- Side wall of a small floor cabinet that carries a turning table on its roof.
- Datum: the cabinet's centre at mid height; x to this side, y front to back.
- Floor and roof: plates of 425 × 600 mm, 580 mm apart. The wall stands between them and is joined to them permanently.
- Doors at front and back: inner faces at y ±298, held by M4 screws at x 191.5, z ±235. They come off for service, so the threads must last.
- Behind each door, at least 360 mm of width must stay open.
- Load: about 27 kg, roof included, shared by two walls, and 24 N m about the upright axis.
- Coolant mist outside; 120 a year.

The wall has to hold up the roof and offer a rim for both doors. Bent from one sheet as a C, it does both. The web lies level with the edge of the plates, x 212.5, and a 30 mm lip turns inward at front and back. The lips stiffen the 580 mm height, so 2 mm DC01 is ample for 14 kg a side. They leave 365 mm open between the two walls.

An M4 thread cut in 2 mm sheet would have less than three turns and wouldn't survive repeated opening. The lips therefore have 5.4 mm holes for clinch nuts, four in all, 9 mm from the lip's edge. These four holes stay sharp, 5.4 mm right through. A chamfer of 0.3 mm on both sides, like that of the other cut edges, would leave only 1.4 mm of the 2 mm straight. It would take away metal which must flow into the nut's groove, and a nut could turn or push out when a door screw sticks. So only the sheet's outline is broken, and it is milled, because a brush would round the holes too. The outer faces of the lips lie at y ±298, where the doors rest. The piece is laser-cut and bent, welded between the plates and powder coated with them.

CAD program (FreeCAD, mm):

```python
"""Cabinet side."""

import math

import FreeCAD as App
import Part
from FreeCAD import Vector

BOTH = (-1, 1)
EDGE_BREAK = 0.3  # milled onto the sheet's outline, not brushed
CLINCH = (4, 5.4, 7.9, 2)  # self-clinching nut: thread, hole, body, height
CABINET_W, CABINET_L, CABINET_Z, CABINET_T, CABINET_PLATE, CABINET_LIP = 425, 600, (58, 650), 2, 6, 30
CABINET_H = CABINET_Z[1] - CABINET_Z[0] - 2 * CABINET_PLATE
DOOR_SCREWS = [(i * (CABINET_W / 2 - 21), j * 235) for i in BOTH for j in BOTH]

x, y = CABINET_W / 2, CABINET_L / 2 - CABINET_T
lip = x - CABINET_LIP
bottom = -CABINET_H / 2


def folded(x, y, radius):
    """One face of the bent sheet in section, from lip to lip."""
    k = radius * (1 - math.sqrt(0.5))
    return [
        Part.LineSegment(Vector(lip, -y, bottom), Vector(x - radius, -y, bottom)),
        Part.Arc(Vector(x - radius, -y, bottom), Vector(x - k, -y + k, bottom), Vector(x, -y + radius, bottom)),
        Part.LineSegment(Vector(x, -y + radius, bottom), Vector(x, y - radius, bottom)),
        Part.Arc(Vector(x, y - radius, bottom), Vector(x - k, y - k, bottom), Vector(x - radius, y, bottom)),
        Part.LineSegment(Vector(x - radius, y, bottom), Vector(lip, y, bottom)),
    ]


section = folded(x, y, 2 * CABINET_T) + folded(x - CABINET_T, y - CABINET_T, CABINET_T)
for j in BOTH:
    section.append(Part.LineSegment(Vector(lip, j * y, bottom), Vector(lip, j * (y - CABINET_T), bottom)))
wire = Part.Wire(Part.sortEdges([line.toShape() for line in section])[0])
side = Part.Face(wire).extrude(Vector(0, 0, CABINET_H))

# The cut edges on both sides of the sheet, but not the short ones across its thickness
cut_edges = []
for e in side.Edges:
    c = e.CenterOfMass
    at_end = abs(c.z) > CABINET_H / 2 - 0.01
    at_lip = c.x < lip + 0.01
    if at_end != at_lip:
        cut_edges.append(e)
side = side.makeChamfer(EDGE_BREAK, cut_edges)

# cut after the edge break: clinch nuts need sharp holes
holes = [
    Part.makeCylinder(CLINCH[1] / 2, CABINET_T, Vector(u, j * y, v), Vector(0, -j, 0))
    for j in BOTH
    for u, v in DOOR_SCREWS
    if u > 0
]
result = side.cut(holes)
Part.show(result)
```
